- Base plate of a travelling wafer-edge sensor: 111 mm of travel at 100 mm/s.
- Datum: middle of the rail carriage's top; x along the rail, z up.
- Carriage: 34.7 mm long, M3 threads on 15 x 20 mm.
- Column for the light: 12 x 8 mm, upright at x = -21, with M2.5 threads in its foot at x = -24 and -18. It must stay in line with the sensor.
- Sensor board: on 3 mm spacers, with M2.5 screws at x = 0 and 26, y = ±9.6, and at (-24, 25).
- Drive: its nut holder meets a face at x = -24, with M3 screws at y = -17.5 and -26.5, z = 3. It pushes with 19 N, at most 31.
- End stop: a 4 mm pin at (-2, -22), pointing down.
- Passing neighbours: a motor at y = 15, wherever x is above -5, and a bearing block at y = -31.
- 200 a year, for a clean room.

Sensor, light and drive all meet here, within a narrow lane. A 6 mm plate of 6061-T6 is milled to an outline that ends at y = 14 beside the motor and at y = -30 beside the bearing block, 1 mm clear of each. It is anodised.

A groove 8.05 mm wide and 1 deep runs along the top. The column stands in it with 0.05 mm of play, so its two screws needn't keep the light in line.

The carriage's screws are sunk 3 mm, because the sensor board lies only 3 mm above. The column's screws are sunk into the underside. One sits at x = -18 and its head would otherwise meet the carriage, which reaches to -17.35.

A wing on the drive's side takes the nut holder's M3 threads in its edge, with 1.5 mm of metal above and below. The stop pin is pressed into a 3.98 mm hole in the same wing.

The model, in build123d:

```python
"""Saddle. Its underside lies on z = 0, and the carriage's middle at x = -4: each x here is 4 less than in the brief."""

import math
from build123d import *

UP = (0, 0, 1)
DOWN = (0, 0, -1)
RIGHT = (1, 0, 0)
LEFT = (-1, 0, 0)
REAR = (0, 1, 0)
UNDER = (Align.CENTER, Align.CENTER, Align.MAX)
SIDES = (-1, 1)
PITCH = {2: 0.4, 2.5: 0.45, 3: 0.5, 4: 0.7, 5: 0.8, 8: 1}  # M8 is fine
CLEAR = {2: 2.2, 2.5: 2.7, 3: 3.4, 4: 4.5}
COUNTERBORE = {2.5: 5, 3: 6}
MILL_R = 3.5
PRESS = 0.02  # dowel holes are reamed so much under size
STOP_PIN_D = 4
RAIL_12 = dict(w=12, h=8, pitch=25, sink=4.5, top=13, gap=3, wide=27, long=34.7, along=15, across=20, deep=3.5)
HOLDER_T = 6
CARRIAGE_SINK = 3
LIGHT_X = 5
COLUMN_X = -25
COLUMN_T = 8
COLUMN_SCREWS = 6
COLUMN_LET, COLUMN_GROOVE = 1, COLUMN_T + 0.05  # the groove keeps the light over the line sensor
HEAD_CARRIAGE_X = -4
SADDLE_T = 6
SADDLE_W = 28
SADDLE_BACK = -34
SADDLE_EAR = (-22, 29)
WING_X, WING_Y, WING_SCREW_Y = (SADDLE_BACK + HOLDER_T, -1), -30, (-17.5, -26.5)
HEAD_STOP = (-6, -22)
HOOD_L = 46
HOOD_NOSE = LIGHT_X + HOOD_L / 2
HOOD_SCREWS = [(x, s * 9.6) for x in (HEAD_CARRIAGE_X, 22) for s in SIDES]
SENSOR_TAIL_SCREW = (-28, 25)


def spot(x, y, z, way=UP):
    """A place on a face, its z pointing out of the metal."""
    return Location(Plane((x, y, z), x_dir=REAR if way[0] else RIGHT, z_dir=way))


def both(size, middle=0):
    return middle - size / 2, middle + size / 2


def square(along, across, x=0, y=0):
    return [(x + i * along / 2, y + j * across / 2) for i in SIDES for j in SIDES]


COLUMN_SCREW_X = both(COLUMN_SCREWS, COLUMN_X)
HEAD_CARRIAGE_SCREWS = square(RAIL_12["along"], RAIL_12["across"], HEAD_CARRIAGE_X)


def block(x, y, z, mode=Mode.ADD):
    with Locations((sum(x) / 2, sum(y) / 2, sum(z) / 2)):
        Box(abs(x[1] - x[0]), abs(y[1] - y[0]), abs(z[1] - z[0]), mode=mode)


def bore(d, depth):
    Cylinder(d / 2, depth, align=UNDER, mode=Mode.SUBTRACT)


def drilled(d, depth):
    bore(d, depth)
    with Locations((0, 0, -depth)):
        Cone(0, d / 2, 0.3 * d, align=UNDER, mode=Mode.SUBTRACT)


def tapped(d, depth):
    bore(d, depth)
    drilled(d - PITCH[d], depth + 3 * PITCH[d])


def counterbored(d, sink, through):
    bore(CLEAR[d], through)
    bore(COUNTERBORE[d], sink)


def corners(sketch, *points):
    """The sketch's vertices at these points."""
    return [v for v in sketch.vertices() if any(math.dist((v.X, v.Y), p) < 0.01 for p in points)]


side = SADDLE_W / 2
with BuildPart() as saddle:
    with BuildSketch() as plan:
        Polygon((SADDLE_BACK, -COLUMN_T), (WING_X[0], -COLUMN_T), (WING_X[0], WING_Y), (WING_X[1], WING_Y), (WING_X[1], -side), (HOOD_NOSE, -side), (HOOD_NOSE, side),
                (SADDLE_EAR[0], side), SADDLE_EAR, (SADDLE_BACK, SADDLE_EAR[1]), align=None)
        fillet(corners(plan, (WING_X[0], -COLUMN_T), (WING_X[1], -side), (SADDLE_EAR[0], side)), MILL_R)
    extrude(amount=SADDLE_T)
    block((SADDLE_BACK, HOOD_NOSE), both(COLUMN_GROOVE), (SADDLE_T - COLUMN_LET, SADDLE_T), Mode.SUBTRACT)
    with Locations((0, 0, SADDLE_T)):
        with Locations(*HEAD_CARRIAGE_SCREWS):
            counterbored(3, CARRIAGE_SINK, SADDLE_T)
        with Locations(*HOOD_SCREWS, SENSOR_TAIL_SCREW):
            bore(2.5, SADDLE_T)
        with Locations(HEAD_STOP):
            bore(STOP_PIN_D - PRESS, SADDLE_T)
    with Locations(*[spot(x, 0, 0, DOWN) for x in COLUMN_SCREW_X]):
        counterbored(2.5, CARRIAGE_SINK, SADDLE_T)
    with Locations(*[spot(WING_X[0], y, SADDLE_T / 2, LEFT) for y in WING_SCREW_Y]):
        tapped(3, 7)

result = saddle.part
```
